- Joins a meter wire to the coil of a current transformer; carries 6 A without end.
- Datum: terminal centre at the case top; x outward, y along the bar, z up; mm.
- Takes an M4 x 8 screw, a 9 washer and ring lugs up to 8 wide. Tightened to 1.2 Nm, about 1.5 kN of preload.
- Sits on a plastic pedestal, top at z 1.5.
- Held by two slots in the case that narrow to 5.15 wide at y ±7.5, with ramps underneath at z −2.7. The case closes on it along y.
- A case boss stands at x 4.7.
- The taped coil has a radius of 26.6 about an axis at x −15.5, z −32.5.
- Two stripped wires, 1.12 and 0.8, are soldered on inside the case.
- 200,000 a year.

The clamping force should stay in metal and only the torque should reach the case. So the screw threads into the plate itself. The strip is 1.21 mm thick, which holds just 1.7 pitches, so a collar is extruded 1.3 mm below it and tapped: 2.5 mm, or 3.6 pitches.

Two legs are bent down from the plate. Their 5.2 mm necks wedge in the slots with 0.05 mm of grip, and 9 mm wide tags below hook under the ramps. 1.2 Nm puts 87 N on each leg. The tags' lower corners are rounded to 4 mm, which keeps them 2.1 mm from the coil; square corners would come within 0.8 mm. A 2.3 mm eye in each tag takes the wires, so either leg can be soldered.

Brass C260 forms and taps well in a progressive die. Tin plating helps the solder and the lug contact.

The model, in build123d:

```python
"""Terminal. The clamping face lies on z = 0, which is 2.7 above the case top, the brief's datum."""

from build123d import *

TERMINAL_W, TERMINAL_D, TERMINAL_H = 9, 15, 2.7
STRIP_T, BEND_R, OUTLINE_R = 1.21, 1, 0.6
COLLAR_H = 1.3
SEAT_T = 2.7
GRIP = 0.05  # interference of a leg, across its neck and on its tag
NECK_W, TAG_H, TAG_R, EYE_D = 5.2, 4.8, 4, 2.3
TAG_DROP = TERMINAL_H + SEAT_T - GRIP
LEG_H = TAG_DROP + TAG_H
TERMINAL_THREAD = 4
HANGING = (Align.CENTER, Align.CENTER, Align.MAX)
DOWNWARD = (Align.CENTER, Align.MAX)

with BuildPart() as terminal:
    with BuildSketch(Plane.YZ):
        RectangleRounded(TERMINAL_D, 2 * LEG_H, BEND_R + STRIP_T, align=DOWNWARD)
        offset(amount=-STRIP_T, mode=Mode.SUBTRACT)
    extrude(amount=TERMINAL_W, both=True)
    with BuildSketch(Plane.XZ) as legs:
        Rectangle(NECK_W, TAG_DROP, align=DOWNWARD)
        with Locations((0, -TAG_DROP)):
            Rectangle(TERMINAL_W, TAG_H, align=DOWNWARD)
        fillet(legs.vertices().group_by(Axis.Y)[1], OUTLINE_R)
        fillet(legs.vertices().group_by(Axis.Y)[0], TAG_R)
        with Locations((0, TAG_H / 2 - LEG_H)):
            Circle(EYE_D / 2, mode=Mode.SUBTRACT)
    extrude(amount=TERMINAL_D, both=True, mode=Mode.INTERSECT)
    with BuildSketch() as plate:
        Rectangle(TERMINAL_W, TERMINAL_W)
        Rectangle(NECK_W, TERMINAL_D - 2 * (BEND_R + STRIP_T))
        fillet(plate.vertices().filter_by_position(Axis.Y, -TERMINAL_W / 2, TERMINAL_W / 2), OUTLINE_R)
    extrude(amount=-STRIP_T)
    Cylinder((TERMINAL_THREAD + STRIP_T) / 2, STRIP_T + COLLAR_H, align=HANGING)  # extruded and tapped
    Hole(TERMINAL_THREAD / 2)

result = terminal.part
```
